Each motor controller of a spraying drone has two rows of power switches, and their heat must get from the back of the circuit board into the aluminium case. This part bridges the gap. There are two in each of four controllers, so 16,000 a year.

Take the middle of the case's raised pedestal as datum. The pedestal is flat, 45.3 × 15.3 mm, and the board's back lies parallel to it, 1.5 mm away. The board works at 66.6 V and the case is metal that people can touch, so no current may pass.

Screw posts 6.4 mm wide stand at x -28 and 29, y 6.2. Soldered lead ends start about 11 mm from the datum on the opposite side, toward negative y. The case is sealed, and the gap varies a little with the castings.

The gap varies and must stay insulating, so the part is soft: silicone gap filler, cut from sheet on a steel-rule die.

The sheet is 2 mm thick for a 1.5 mm gap. The screws squeeze it by 0.5 mm, a quarter, which keeps both faces in contact when a casting is a few tenths out.

It measures 45 × 15 mm, to cover the pedestal and no more. Squeezed, it has to go somewhere: 0.5 × 45 × 15 = 338 mm³ spread round a 120 mm edge 1.5 mm high is a bulge of about 1.9 mm. The nearest screw post is 2.3 mm away and the soldered ends more than 3 mm, so it reaches neither. The corners are rounded to 2 mm.

CAD program (OpenSCAD, mm):

```openscad
// Thermal pad.

$fn = 96;

THERMAL_PAD = [45, 15, 2];

// A rectangle centred on the origin, its corners rounded by r.
module oblong(length, width, r) {
    offset(r)
        square([length - 2 * r, width - 2 * r], center = true);
}

linear_extrude(THERMAL_PAD[2])
    oblong(THERMAL_PAD[0], THERMAL_PAD[1], 2);
```
